An index stump wears a soft silicone sleeve, and a hinged artificial fingertip has to be fixed to its end. Design the hard shell between them. Datum: the hinge's centre; x to the fingertip, y to the palm, z along the hinge bolt.

- The sleeve's outer surface comes from each wearer's scan. It ends at x -19. The shell is bonded over it and must leave the finger's own knuckle free to bend, most of all on the palm side.
- The hinge's base is a steel strip, 5 x 2 mm, centred at z -1.15. It turns through a right angle, with a 3 mm inside radius, into a foot 2 mm thick at x -13. The foot is 14 mm across y and 11 mm along z, centred at z 9.55.
- A 1.8 x 9 mm thread-forming screw secures the foot through its middle.
- The hinge slips at 1.3 to 1.7 N m about z.
- Sweat and knocks.
- One per wearer, 100 a year, no two alike.

No two shells are alike, so a mould makes no sense. I sinter each one in PA12 from the scan and lacquer the outside.

Over the sleeve the wall is about 1.5 mm. The cavity is 0.1 mm tight all round, so the silicone is lightly squeezed while the adhesive sets. The rim slants and is cut back on the palm side, where the finger bends.

Beyond the sleeve the shell is solid from x -19 to x -7, with its front edge rounded at 3 mm. A slot with 0.15 mm of play follows the bent strip and opens at the back of the finger, so the base slides in sideways. About 4.8 mm of nylon stands before and behind the foot. If the foot twists at 1.7 N m, it bears with 1700 × 6 / (11 × 14²) = 4.7 MPa, even if the epoxy has lost its bond and only fills the play. The screw goes in from inside the cavity with its head sunk, clear of the stump.

CAD program (FreeCAD, mm):

```python
"""Thimble."""

import math
import FreeCAD as App
import Part
from FreeCAD import Vector

FRAME_WALL = 2
LINER_GAP = 0.05
SOCKET_DEPTH = FRAME_WALL + LINER_GAP
FRAME_ROWS = {
    116: [(-1, -7), (7, 4), (22, 11), (40, 17), (54, 18), (64, 8), (64, -12), (60, -30), (43, -37), (25, -40), (9, -33), (0, -18)],
    104: [(-1, -5), (7, 5), (22, 13), (40, 18), (54, 19), (65, 10), (65, -10), (60, -28), (43, -35), (25, -38), (8, -32), (-1, -17)],
    92: [(-3, -3), (6, 6), (22, 13), (40, 18), (55, 19), (68, 10), (68, -9), (60, -26), (43, -33), (25, -36), (7, -30), (-3, -15)],
    80: [(-6, 0), (5, 9), (22, 14), (42, 20), (59, 21), (74, 12), (77, -7), (63, -24), (44, -31), (24, -34), (3, -28), (-6, -13)],
    68: [(-5, 1), (4, 12), (22, 15), (44, 22), (63, 24), (81, 17), (84, -6), (66, -22), (45, -29), (23, -32), (4, -26), (-6, -12)],
    56: [(-6, 3), (2, 13), (22, 15), (45, 22), (66, 24), (86, 20), (90, -6), (68, -21), (46, -28), (22, -30), (0, -26), (-8, -11)],
    44: [(-8, 4), (-1, 14), (22, 14), (46, 18), (68, 22), (88, 22), (94, -6), (70, -20), (47, -27), (22, -28), (-5, -25), (-12, -12)],
    32: [(-9, 3), (-4, 10), (22, 11), (46, 12), (68, 15), (90, 23), (97, -7), (72, -19), (48, -25), (22, -25), (-6, -23), (-12, -12)],
    20: [(-11, 1), (-6, 6), (22, 7), (46, 8), (68, 15), (94, 26), (102, -6), (74, -17), (48, -22), (22, -20), (-5, -20), (-11, -11)],
    8: [(-10, 1), (-6, 4), (22, 5), (46, 7), (68, 16), (96, 28), (102, -4), (74, -14), (48, -20), (22, -14), (-4, -17), (-9, -10)],
    -4: [(-10, 1), (-6, 4), (22, 6), (46, 8), (68, 17), (95, 28), (101, -4), (74, -12), (48, -18), (22, -12), (-4, -16), (-8, -10)],
}
CHANNEL_LIFT = {9: (0, 0, 5), 10: (0, 3, 4)}  # x, y and z added to these columns of the hand's cage
SOCKET_ROWS = [
    [(20, 6, 0), (20, 11, 6), (20, 26, 7), (20, 46, 8), (20, 68, 15), (20, 94, 26), (20, 102, -6), (21, 74, -17), (20, 47, -23), (20, 26, -18), (20, 12, -15), (20, 6, -9)],
    [(8, 33, -1), (11, 35, 5), (11, 43, 6), (12, 52, 10), (14, 68, 15), (16, 95, 28), (13, 102, -4), (9, 74, -14), (9, 52, -19), (10, 42, -17), (10, 36, -13), (9, 34, -7)],
    [(-1, 36, 1), (0, 37, 7), (2, 46, 11), (4, 56, 13), (10, 71, 17), (12, 95, 29), (7, 104, 3), (0, 79, -12), (-1, 58, -16), (-2, 47, -14), (-4, 41, -10), (-3, 37, -5)],
    [(-14, 42, 3), (-10, 45, 9), (-5, 52, 12), (2, 64, 18), (8, 77, 22), (9, 95, 27), (4, 103, 10), (-3, 87, -6), (-7, 67, -13), (-10, 54, -12), (-12, 46, -8), (-13, 42, -3)],
]
END_SCREW_L = 9
END_SCREW_HEAD = (3.6, 1.2)
END_SCREW_PILOT = 1.45
INDEX_AT, INDEX_WAY, INDEX_AXIS = Vector(-36, 85.5, 23.8), Vector(-0.87, 0.2, 0.45), Vector(0.34, 0.9, 0.25)
STUMP_ROWS = [(-34.5, 3, 8.2, 15.6), (-27, 3, 8.3, 15.2), (-19, 2.5, 7.9, 14.7), (-11, 2, 7.8, 13.6), (-3, 2, 7.2, 11.5)]  # centre and radius of the cage round sleeve and thimble
STUMP_TURNS = [-5, 20, 47, 75, 108, 150, 197, 238, 268, 292, 314, 334]
THIMBLE_RIM, THIMBLE_RIM_WAY = Vector(-32.5, 3, 8.2), Vector(1, -0.25, 0.25)  # the rim is cut back on the palm side
THIMBLE_END, THIMBLE_EDGE = -7, 3
THIMBLE_WALL, SLEEVE_END, SLEEVE_GRIP = 1.4, -19, 0.1
STRIP_T = 2
STRIP_W = 5
BASE_BEND, BASE_BEND_R, BASE_PLAY = 9, 3, 0.15  # inside the thimble the base bends into a broad foot
FOOT_NECK, FOOT_L, FOOT_W, FOOT_SCREW_X = 1.2, 11, 14, -17.6  # the hinge's 1.7 N m bear on the nylon with 5 MPa, as long as the epoxy fills the play
FOOT_HOLE_Z = STRIP_T + BASE_BEND_R + FOOT_NECK + FOOT_L / 2
FRICTION_T = 0.3
BASE_Z = -FRICTION_T / 2 - STRIP_T
INDEX_X = INDEX_AXIS.cross(INDEX_WAY).cross(INDEX_AXIS)
INDEX = App.Placement(INDEX_AT, App.Rotation(INDEX_X, INDEX_AXIS.cross(INDEX_X), INDEX_AXIS, "ZXY"))


def polar(radius, angle):
    return radius * math.cos(math.radians(angle)), radius * math.sin(math.radians(angle))


def stump_ring(x, y, z, radius):
    return [INDEX.multVec(Vector(x, y + polar(radius, a)[1], z - polar(radius, a)[0])) for a in STUMP_TURNS]


FRAME_CAGE = [[Vector(x, y, z) for y, z in row] for x, row in FRAME_ROWS.items()]
SOCKET_CAGE = [*([p + Vector(*CHANNEL_LIFT.get(k, (0, 0, 0))) for k, p in enumerate(row)] for row in FRAME_CAGE[:-3]),
               *([Vector(*p) for p in row] for row in SOCKET_ROWS), *(stump_ring(*row) for row in STUMP_ROWS)]


def blend(points, t):
    """A cubic B-spline span."""
    weights = ((1 - t) ** 3, 3 * t**3 - 6 * t * t + 4, -3 * t**3 + 3 * t * t + 3 * t + 1, t**3)
    return [sum(w * p[k] for w, p in zip(weights, points)) / 6 for k in range(3)]


def on_cage(cage, u, v):
    """The smooth surface of a cage, at row u and column v."""
    column, row = math.floor(v), max(0, min(int(u), len(cage) - 2))
    line = [blend([r[(column + k) % len(r)] for k in range(-1, 3)], v - column) for r in cage[max(row - 1, 0):row + 3]]
    if row == 0:
        line = [[2 * a - b for a, b in zip(line[0], line[1])], *line]
    if len(line) < 4:
        line.append([2 * a - b for a, b in zip(line[-1], line[-2])])
    return Vector(*blend(line, u - row))


def under(cage, u, v, depth):
    """The point that lies so deep under the surface."""
    here = on_cage(cage, u, v)
    along = (on_cage(cage, u, v + 0.001) - here).normalize()
    across = (on_cage(cage, u + 0.001, v) - here).normalize()
    return here - along.cross(across).normalize() * depth


def hoop(points):
    curve = Part.BSplineCurve()
    curve.interpolate(Points=points, PeriodicFlag=True, Parameters=[float(i) for i in range(len(points) + 1)])
    return curve.toShape()


def hand_form(cage, depth):
    """The solid that lies so deep under a cage's surface."""
    rings = [[under(cage, i / 2, j / 3, depth) for j in range(24, 24 + 3 * len(cage[0]))] for i in range(2 * len(cage) - 1)]
    for end in (0, -1):
        a, b, c = cage[end][::4]
        square = (b - a).cross(c - a).normalize()
        rings[end] = [p - square * (p - a).dot(square) for p in rings[end]]
    return Part.makeLoft([Part.Wire([hoop(ring)]) for ring in rings], True, False, False, 8)


def past_stump(x):
    """All that lies beyond a place on the index stump."""
    return Part.makeCylinder(19, 40, Vector(x, THIMBLE_RIM.y, THIMBLE_RIM.z), Vector(1, 0, 0))


to_index = INDEX.inverse().toMatrix()
thimble = hand_form(SOCKET_CAGE, FRAME_WALL - THIMBLE_WALL).transformed(to_index)
thimble = thimble.common(Part.makeCone(17, 35, 40, THIMBLE_RIM, THIMBLE_RIM_WAY))
thimble = thimble.cut(Part.makeBox(60, 120, 120, Vector(THIMBLE_END, -60, -60)))
end_face = max(thimble.Faces, key=lambda f: f.CenterOfMass.x)
thimble = thimble.makeFillet(THIMBLE_EDGE, end_face.Edges)
thimble = thimble.cut(hand_form(SOCKET_CAGE, SOCKET_DEPTH + SLEEVE_GRIP).transformed(to_index).cut(past_stump(SLEEVE_END)))

# the hinge's base slides in from the back of the stump, and black epoxy fills the slot behind it
foot_x, neck_z = -BASE_BEND - BASE_BEND_R - STRIP_T / 2, BASE_Z + STRIP_T / 2
slot_y = STRIP_W / 2 + BASE_PLAY
half = STRIP_T / 2 + BASE_PLAY
bend_r = BASE_BEND_R + STRIP_T / 2
bend_x, bend_z = foot_x + bend_r, neck_z + bend_r


def on_bend(radius, angle):
    x, z = polar(radius, angle)
    return Vector(bend_x + x, slot_y, bend_z + z)


outer = [on_bend(bend_r + half, a) for a in (270, 225, 180)]
inner = [on_bend(bend_r - half, a) for a in (180, 225, 270)]
leg_top = BASE_Z + FOOT_HOLE_Z
neck_low, neck_high = Vector(0, slot_y, neck_z - half), Vector(0, slot_y, neck_z + half)
leg_left, leg_right = Vector(foot_x - half, slot_y, leg_top), Vector(foot_x + half, slot_y, leg_top)
profile = Part.Wire([
    Part.LineSegment(neck_low, outer[0]).toShape(),
    Part.Arc(*outer).toShape(),
    Part.LineSegment(outer[2], leg_left).toShape(),
    Part.LineSegment(leg_left, leg_right).toShape(),
    Part.LineSegment(leg_right, inner[0]).toShape(),
    Part.Arc(*inner).toShape(),
    Part.LineSegment(inner[2], neck_high).toShape(),
    Part.LineSegment(neck_high, neck_low).toShape(),
])
slot = Part.Face(profile).extrude(Vector(0, -2 * FOOT_W, 0))
foot_h = FOOT_NECK + FOOT_L + 2 * BASE_PLAY
foot = Part.makeBox(2 * half, 2 * FOOT_W, foot_h,
                    Vector(foot_x - half, FOOT_W / 2 + BASE_PLAY - 2 * FOOT_W, BASE_Z + FOOT_HOLE_Z - FOOT_NECK / 2 - foot_h / 2))
thimble = thimble.cut(slot.fuse(foot).removeSplitter())

# a screw from inside pins the foot
screw_at = Vector(FOOT_SCREW_X, 0, BASE_Z + FOOT_HOLE_Z)
thimble = thimble.cut(Part.makeCylinder(END_SCREW_HEAD[0] / 2 + 0.15, 3, screw_at, Vector(-1, 0, 0)))
thimble = thimble.cut(Part.makeCylinder(END_SCREW_PILOT / 2, END_SCREW_L + 0.5, screw_at, Vector(1, 0, 0)))

result = thimble
Part.show(result)
```
